Behind a tracked pool cleaner turns a roller whose soft cover has to wipe the floor over its full width, while the tracks still carry the robot, which weighs only about 3 N in water. The roller's core is a tube 43 mm across and 291 long, with four lengthwise keyways outside, 4 wide and 2 deep, and an end flange of 48 at either side, on a plug that goes in after the cover; its axis runs 37.6 above the floor, and 45 round the axis is free. It turns at 61 rpm in both directions, in chlorinated water and sun. The maker can't mould two materials in one shot, and needs 60,000 a year.

Since it can't be moulded onto the tube, the cover is a separate TPE sleeve that slides on from one end. Four inner ribs fill the tube's keyways and take the torque, and the sleeve's 48 diameter matches the end flanges, which hold it lengthwise.

Fourteen rows of fins reach a radius of 38.55, which is 1 mm more than the axle's height. With 14 rows, a fin is never more than 12.9° from straight down, where its tip still reaches 38.55 × cos 12.9° = 37.6. So one row always touches, and the drag stays even.

The fins taper from 1.8 to 1 mm in a first sizing, which is too stiff for so light a robot. In a common TPE of 60 Shore A (E about 3.6 MPa), a row that points straight down, 277 long, 14.55 high and on average 1.39 thick, gives way only at π² × 3.6 × (277 × 1.39³ / 12) / (4 × 14.55²) = 2.6 N, while the robot's rear carries about half of the 3 N. Such fins would lift the tracks off the floor. So they are 1.2 at the root and 0.7 at the tip, on average 0.94, which brings this load down to 0.8 N: the row bends, and the tracks stay down with the other 0.7 N. Slits of 1.3 split each row into tabs that follow an uneven floor one by one. At the same places in all 14 rows, they would leave ten strips 1.3 wide unwiped; so the slits of every second row are shifted by half a tab, 13.2 mm. Rows of 11 tabs thus alternate with rows of ten and a half tab at either end. Toward both ends the tabs are swept back in steps of 2.2°.

The part in CadQuery (millimetres):

```python
"""Rear brush. It lies about z, and z = 0 is its middle."""

import cadquery as cq

FRONT_R = 68  # over the ribs
FRONT_TEETH = 40
REAR_TEETH = 21
BAND = 3
RIB_H = 2.4
FRONT_PITCH_R = FRONT_R - RIB_H - BAND / 2
REAR_PITCH_R = FRONT_PITCH_R * REAR_TEETH / FRONT_TEETH
REAR_R = REAR_PITCH_R + RIB_H + BAND / 2
TUBE_D = 43
TUBE_KEYS = 4
SLEEVE_R, SLIT = 24, 1.3
FIN_BEND = 1  # the floor presses the fins in by this, so that one row always bears while the robot, light in water, stays on its tracks
REAR_HALF, REAR_TABS, REAR_FINS, REAR_BRUSH_R = 145.5, 11, 14, REAR_R + FIN_BEND
FIN_ROOT, FIN_TIP = 1.2, 0.7  # thin enough to bend under the robot's small weight in water
SWEEP, SWEPT_TABS = 2.2, 4  # degrees a tab, at each end of a row


def tube_outline(half, grow=0.0):
    """The brush tube's section, extruded by half each way: its four keyways are ribs inside."""
    keyways = (
        cq.Workplane("XY")
        .polarArray(TUBE_D / 2 + grow + 3, 0, 360, TUBE_KEYS)
        .rect(10, 4 - 2 * grow)
        .extrude(half, both=True)
    )
    return (
        cq.Workplane("XY")
        .circle(TUBE_D / 2 + grow)
        .extrude(half, both=True)
        .cut(keyways)
        .edges("|Z")
        .fillet(0.5)
    )


def sweep_of(k, tabs):
    """How far the tab k of a row is swept back, in degrees."""
    return SWEEP * max(0, SWEPT_TABS - min(k, tabs - 1 - k))


def brush(half, tabs, fins, radius):
    """A sleeve with rows of slit fins, swept back at both ends."""
    pitch = 2 * half / tabs
    roller = cq.Workplane("XY").circle(SLEEVE_R).extrude(half, both=True).cut(tube_outline(half, 0.05))
    for shift in (0, 1):  # in half tabs: every second row wipes what its neighbours' slits leave
        for k in range(tabs + shift):
            start = max((k - shift / 2) * pitch + SLIT / 2, 0)
            end = min((k + 1 - shift / 2) * pitch - SLIT / 2, 2 * half)
            fin = (
                cq.Workplane("XY")
                .polyline([
                    (SLEEVE_R - 0.5, -FIN_ROOT / 2),
                    (radius, -FIN_TIP / 2),
                    (radius, FIN_TIP / 2),
                    (SLEEVE_R - 0.5, FIN_ROOT / 2),
                ])
                .close()
                .extrude(end - start)
                .val()
            )
            ring = (
                cq.Workplane("XY", origin=(0, 0, start - half))
                .polarArray(0, sweep_of(k, tabs + shift) + shift * 360 / fins, 360, fins // 2)
                .eachpoint(lambda loc: fin.moved(loc), useLocalCoordinates=True)
            )
            roller = roller.union(ring)
    return roller


result = brush(REAR_HALF, REAR_TABS, REAR_FINS, REAR_BRUSH_R)
```
